We need the hinged root of a thin boom that follows a swimming exhibit fish round a pool. Staff lift the fish, and the boom must swing up with it from level to 60 degrees and stop at both ends.

Datum is the hinge pin, 3 mm in diameter and level. The piece sits in a brass hub's slot, 6.2 mm wide and open at the top. The slot's flat floor lies 3.5 mm below the pin's axis and runs from 4 mm behind the pin to at least 20 mm ahead. Both stops must use this floor.

The boom is a brass tube of 4 mm outside diameter. Its axis is 4.5 mm above the pin's, and its open end must stand out behind, since wires enter there. Someone pressing the boom's tip to the pool floor puts about 0.6 N m on the lower stop. It lives under fresh water. Six a year.

One flat floor has to stop the boom at 0 and at 60 degrees. I therefore give the block two flats, each 3.5 mm from the pin's axis: a level sole, and a back slanted at 60 degrees. The corner between them would stand 4.0 mm from the pin and dig into the floor on the way up. A 4.5 mm radius brings it to about 3.35, which clears.

The sole runs 16 mm ahead of the pin. At 0.6 N m the toe presses with about 600/16 = 38 N, which is little for brass.

The block is 6 mm thick, leaving 0.2 of play in the slot. The tube passes right through a 4.1 mm hole, 21 mm long, and is soldered there. The walls beside it are 0.95 mm, enough because the joint is long. The pin runs in a 3.1 mm hole.

Free-cutting brass C360 solders well and withstands the water. Profile and pin hole are milled in one set-up, so both stops are true to the pin; the tube's hole is drilled afterwards in a jig.

CAD program (CadQuery, mm):

```python
"""Boom heel. The boom is soldered through it. It turns about z; its sole is the lower stop, and its slanted back the upper."""

import math
import cadquery as cq

RUN_HOLE = 3.1
GLUE_GAP = 0.1
TUBE_D = 4
BOOM_LIFT = 60
HEEL_DROP = 4.5
HEEL_T = 6
HEEL_R = 3.5
HEEL_BACK = 5
HEEL_TOE = 16

corner, top = -HEEL_R * math.tan(math.radians(BOOM_LIFT / 2)), HEEL_DROP + HEEL_T / 2
rise = (corner + HEEL_BACK) * math.tan(math.radians(BOOM_LIFT))

result = (
    cq.Workplane("XY")
    .workplane(offset=-HEEL_T / 2)
    .polyline([(corner, -HEEL_R), (HEEL_TOE, -HEEL_R), (HEEL_TOE, top), (-HEEL_BACK, top), (-HEEL_BACK, rise - HEEL_R)])
    .close()
    .extrude(HEEL_T)
    .edges(cq.selectors.NearestToPointSelector((corner, -HEEL_R, 0)))
    .fillet(HEEL_R + 1)
    .edges("|Z and (>X or (<X and >Y))")
    .fillet(0.5)
    .faces(">Z")
    .workplane(origin=(0, 0, 0))
    .hole(RUN_HOLE)
    .faces(">X")
    .workplane(origin=(0, HEEL_DROP, 0))
    .hole(TUBE_D + GLUE_GAP)
)
```
